Close the electronics case in a robot's inspection head, and carry the stereo camera on the same part.

Start x at the case's rear edge and y at its centre line. The case is 122 mm long and 154 mm wide. Its M3 threads are at x = 8, 61 and 114, y = ±73.5. A foam gasket lies in a recess round the opening and must be pressed evenly.

On top stands the camera's housing, with screw bosses at x = 26 and 96, y = ±28, tightened from below. The camera itself weighs 0.42 kg and has M3 threads at x = 52, y = ±16, also reached from below. One 4.5 mm lead rises from the case at x = 28, y = 0.

Rain drains from the camera's housing onto this surface. None may enter the case. We build 20 heads a year.

Everything that fastens here does so with small screws through a flat face, so a flat sheet does the whole job. I cut it by laser from 5052, which needs no tool and stands up to rain.

At 3 mm the sheet is stiff enough to carry the camera, and to press soft foam between screws 53 mm apart along the sides. Across the front and rear edges it spans 147 mm without a screw, so the seal there has to be tested. It also suits a standard sealing grommet, which sits in a 12 mm hole and closes round the lead.

The lid is as long as the case but 156 mm wide. That overhangs each side by 1 mm, which is too little to make water drip clear of the joint: it clings to the edge and creeps back under. At the front and rear the edges are flush. So it is the gasket that keeps rain out, all the way round.

All twelve screw holes are 3.4 mm. Six of them, for the camera and its housing, lie inside the gasket, so their screws are set in sealant. The camera is mounted at the bench, before the lid goes on.

The part in CadQuery (millimetres):

```python
"""Case lid. The case's rear edge is at x = 8, its centre line at y = 0, and the lid's underside at z = 0."""

import cadquery as cq

GROMMET_D = 12
ADAPTER_T = 8
LID_GROMMET = (36, 0)
CASE_TO = 130
CASE_HALF = 77
CASE_LID_T = 3
CASE_LID_SCREWS = [(x, y) for x in (16, 69, 122) for y in (-73.5, 73.5)]
CAMERA_FEET = [(x, y) for x in (34, 104) for y in (-28, 28)]
CLEAR = {2: 2.4, 2.5: 2.9, 3: 3.4, 4: 4.5, 5: 5.5, 6: 6.6, 8: 9}

MODULE_SCREWS = [(60, -16), (60, 16)]

result = (
    cq.Workplane("XY")
    .box(CASE_TO - ADAPTER_T, 2 * (CASE_HALF + 1), CASE_LID_T, centered=(False, True, False))
    .translate((ADAPTER_T, 0, 0))
    .edges("|Z")
    .fillet(4)
    .faces(">Z")
    .workplane(origin=(0, 0, CASE_LID_T))
    .pushPoints(CASE_LID_SCREWS + CAMERA_FEET + MODULE_SCREWS)
    .hole(CLEAR[3])
    .faces(">Z")
    .workplane(origin=(0, 0, CASE_LID_T))
    .pushPoints([LID_GROMMET])
    .hole(GROMMET_D)
)
```
